A wheeled drilling machine of 1,280 kg has a rear wheel on each side that idles on a stub axle. One piece per side ties that axle into the welded frame.

Positions are from the axle's centre, in side view:

- Bulkhead face 202.3 ahead; its lower edge is 41.5 below.
- Rear plate face 169.1 behind.
- Deck underside 440.8 above.
- Floor 161.5 below; stay at least 70 clear of it.
- The stub axle seats on the outer face with a 114 mm flange. It has a 49.9 spigot 12 long, and six M10 threads 15 deep on a 95 circle, the first level with the axle.
- Load: 6.3 kN upward, half the machine's weight, 73 outboard of the outer face; in a skid also 4.4 kN sideways at the floor.
- Wet, dusty building sites.
- 120 a year.

The wheel load stands 73 mm off the plate, so it bends the plate with 6.3 kN × 0.073 m = 460 N·m. A skid can add 4.4 kN × 0.1615 m = 711 N·m. I laser-cut the piece from 15.88 mm S235, which welds readily to the bulkhead, rear plate and deck along three edges.

The weakest level section runs through a 170 mm opening above the axle, where 201 mm of width remains. If it carries this whole moment alone, while the welded edges beside the axle take the side force, it sees 6 × 1,171,000 / (201 × 15.88²) = 139 MPa, under 235. The opening takes off 2.8 kg.

A 50.6 hole clears the spigot, whose 12 mm stay within the plate. Six 11 mm holes pass the M10 screws from inside; the moment loads the worst of them with about 7.1 kN.

The lower edge drops to 81.5 below the axle. That leaves 35 mm of plate under the lowest screw holes and 80 mm to the floor. In front it rises to meet the bulkhead's lower edge.

The part in build123d (millimetres):

```python
"""Axle cheek, in side view: X runs rearward from midway between front and rear axles, Y up from the floor. The axle's centre is at (680, 161.5)."""

import math
from build123d import *

def ring(pcd, count, start=0, at=(0, 0)):
    return [(at[0] + pcd / 2 * math.cos(a), at[1] + pcd / 2 * math.sin(a)) for a in (math.radians(start + 360 * k / count) for k in range(count))]


WHEELBASE = 1360
TYRE_D = 323
CLEARANCE = 120
REAR_X = 865
DECK_Z = 615
T13 = 12.7
T16 = 15.88
PASS = {3: 3.4, 4: 4.5, 5: 5.5, 6: 6.6, 8: 9, 10: 11, 12: 13.5, 16: 17.5}  # clearance holes
DOWN = (Align.CENTER, Align.CENTER, Align.MAX)
UNDER_DECK_Z = DECK_Z - T13
BAY_X = (-385, 465)
AXLE_X = WHEELBASE / 2
AXLE_Z = TYRE_D / 2
STUB_BOLTS = ring(95, 6)


def top(z):
    return Plane.XY.offset(z)


def holes(face, spots, d, depth):
    with Locations(face), Locations(*spots):
        Cylinder(d / 2, depth, align=DOWN, mode=Mode.SUBTRACT)


def outline(points):
    """A face in XY through corners (x, y) or (x, y, radius)."""
    face = Face(Wire.make_polygon([p[:2] for p in points]))
    for x, y, radius in (p for p in points if len(p) == 3):
        face = face.fillet_2d(radius, [min(face.vertices(), key=lambda v: math.hypot(v.X - x, v.Y - y))])
    return face if face.normal_at().Z > 0 else -face


with BuildPart() as plate:
    extrude(outline([(BAY_X[1] + T13, UNDER_DECK_Z), (BAY_X[1] + T13, CLEARANCE), (520, 80, 20), (770, 80, 20), (REAR_X - T16, 150), (REAR_X - T16, UNDER_DECK_Z)]), T16)
    holes(top(T16), [(AXLE_X, AXLE_Z)], 50.6, T16)
    holes(top(T16), [(AXLE_X + x, AXLE_Z + z) for x, z in STUB_BOLTS], PASS[10], T16)
    holes(top(T16), [(AXLE_X - 15, 450)], 170, T16)

result = plate.part
```
